A drone's thin plastic canopy, about 0.3 kg, has to be screwed down at its tail from below. This part gives the screws something to hold. We need 100 a year.

Datum: the machine's centreline, y towards the tail, heights from the top of the centre plate.

- Canopy: its inside face crosses the centreline at y = 191, curves gently to either side and leans inward by about 5 degrees going up. The canopy wall is 1.65 mm and must show no screw heads.
- Centre plate: 2 mm thick, with two M3 clearance holes at (±14, 148). The screws are M3 x 6, from below.
- Battery sockets on both sides leave 46 mm of width, x = ±23.
- Load: the canopy's weight and wind. The canopy comes off for service, so the threads must last.

The canopy's inside is curved and leaning, so the back of this block has to follow it, with 0.2 mm left for glue. Powder printing in PA12 gives that face without a tool, which suits 100 a year.

The block is 42 mm wide, inside the 46 mm between the sockets, and 9 mm high. It runs from y = 142 to the canopy. The screws go into 4 mm holes, 7 mm deep, made for heat-set M3 inserts, because threads cut in nylon would wear with each removal. The holes stop 2 mm short of the top.

A 30 x 24 mm window takes out the middle, where nothing is fastened. It leaves a 12 mm bar round the screws, two 6 mm side bars and a wide rear bar for the glue.

The part in build123d (millimetres):

```python
"""Tail lug, drawn at its place in the drone: the top of the centre plate is at z = 445.5."""

import math
from functools import cache
from build123d import *

ARM_Z = 466
PLATE_T = 2
CLAMP_H = 20.5
LOWER_Z = ARM_Z - CLAMP_H - PLATE_T
CANOPY_STATIONS = [(0, -191, 461, 0, -143), (52, -185, 463, 35, -143), (76, -168, 482, 53, -131), (82, -139, 500, 68, -111), (109, -112, 504, 92, -94), (136, -86, 504, 113, -80),
                   (147, -75, 502, 107, -65), (132, -46, 500, 81, -48), (117, 2, 501, 64, -28), (125, 50, 500, 78, 23), (151, 79, 500, 98, 53), (149, 91, 505, 101, 75),
                   (120, 120, 514, 89, 95), (88, 152, 513, 66, 116), (58, 191, 509, 37, 141), (0, 194, 507, 0, 145)]
CANOPY_RIM, CANOPY_TOP, CANOPY_PEAK_Y, CANOPY_DRAFT, CANOPY_HEM = 443, 543, -30, 0.972, 12
CROWN_SIDE, CROWN_FRONT, CROWN_REAR = 17, 13, 7  # fall at 100 from the peak
CANOPY_WALL = 1.65
CROWN_THINNING = 0.93
GLUE_LINE = 0.2
LUG_SCREWS = {"nose": [(-14, -148), (14, -148)], "tail": [(-14, 148), (14, 148)]}  # a screwdriver from below passes between the landing gear's front and rear crossbars
CANOPY_LUG_W, CANOPY_LUG_L, CANOPY_LUG_H, CANOPY_LUG_BACK, CANOPY_LUG_WINDOW = 42, 56, 9, 6, (30, 24, 4)
MIN_Z = (Align.CENTER, Align.CENTER, Align.MIN)


def sin(degrees):
    return math.sin(math.radians(degrees))


def cos(degrees):
    return math.cos(math.radians(degrees))


def polar(radius, degrees, across=0):
    return radius * cos(degrees) - across * sin(degrees), radius * sin(degrees) + across * cos(degrees)


def crown(x, y):
    fall = CROWN_FRONT if y < CANOPY_PEAK_Y else CROWN_REAR
    return CANOPY_TOP - CROWN_SIDE * (x / 100) ** 2 - fall * ((y - CANOPY_PEAK_Y) / 100) ** 2


def smoothed(corners):
    """Twice the points, on the way to the B-spline that these corners frame."""
    points = [corners[0]]
    for a, b, c in zip(corners, corners[1:], corners[2:]):
        points += [(a + b) / 2, (a + b * 6 + c) / 8]
    return points + [(corners[-2] + corners[-1]) / 2, corners[-1]]


def canopy_profile(x, y, shoulder_z, crease_x, crease_y, bearing):
    """One station, from the hem below the rim over shoulder and crease to the middle."""
    rim, shoulder = Vector(x, y, CANOPY_RIM), Vector(x * CANOPY_DRAFT, y * CANOPY_DRAFT, shoulder_z)
    hem = Vector(x * 1.006, y * 1.006, CANOPY_RIM - CANOPY_HEM)
    peak, outline, circle = Vector(0, CANOPY_PEAK_Y), Vector(crease_x, crease_y - CANOPY_PEAK_Y), Vector(*polar(100, bearing))
    top = [peak + outline * share + circle * roundness for share, roundness in ((1, 0), (0.88, 0), (0.5, 0.14), (0.1, 0.26), (0, 0.12), (0, 0.04), (0, 0.02))]
    crease, *inner = [Vector(p.X, p.Y, crown(p.X, p.Y)) for p in top]
    return [hem, rim, rim + (shoulder - rim) * 0.45, rim + (shoulder - rim) * 0.8, shoulder, shoulder + (crease - shoulder) * 0.3, shoulder + (crease - shoulder) * 0.8, crease, *inner]


@cache
def canopy_body(wall=0.0):
    """The solid under the canopy's skin, or under a surface that lies a wall further in."""
    stations = CANOPY_STATIONS + [(-x, y, z, -u, v) for x, y, z, u, v in CANOPY_STATIONS[-2:0:-1]]
    count = len(stations)
    net = [canopy_profile(*s, 360 * k / count - 90) for k, s in enumerate(stations)]
    lines = []
    for before, line, after in zip(net[-1:] + net[:-1], net, net[1:] + net[:1]):
        frame = []
        for k, point in enumerate(line):
            up = sum(((b - a).normalized() for a, b in zip(line[max(k - 1, 0):k + 1], line[max(k - 1, 0) + 1:k + 2])), Vector())
            round_about = (after[k] - point).normalized() + (point - before[k]).normalized()
            frame.append(point - round_about.cross(up).normalized() * wall * (CROWN_THINNING if k > 5 else 1))
        frame[0].Z = CANOPY_RIM - CANOPY_HEM - wall
        frame[-1].Z = frame[-2].Z = CANOPY_TOP - wall * CROWN_THINNING
        lines.append(smoothed(smoothed(frame)))
    rings = [Edge.make_bspline([poles[-1], *poles[:-1]], list(range(count + 1)), 3, periodic=True) for poles in zip(*lines)]
    return Solid.make_loft([Wire([ring.trim(0, 0.5), ring.trim(0.5, 1)]) for ring in rings])


end = "tail"

screw_y = LUG_SCREWS[end][0][1]
way = math.copysign(1, screw_y)
with BuildPart() as part:
    with BuildSketch(Plane.XY.offset(LOWER_Z + PLATE_T)):
        with Locations((0, screw_y + way * (CANOPY_LUG_L / 2 - CANOPY_LUG_BACK))):
            Rectangle(CANOPY_LUG_W, CANOPY_LUG_L)
        with Locations((0, screw_y + way * (CANOPY_LUG_WINDOW[1] / 2 + CANOPY_LUG_BACK))):
            RectangleRounded(*CANOPY_LUG_WINDOW, mode=Mode.SUBTRACT)
    extrude(amount=CANOPY_LUG_H)
    add(canopy_body(CANOPY_WALL + GLUE_LINE), mode=Mode.INTERSECT)
    with Locations(*[(x, y, LOWER_Z + PLATE_T) for x, y in LUG_SCREWS[end]]):
        Cylinder(2, 7, align=MIN_Z, mode=Mode.SUBTRACT)

result = part.part
```
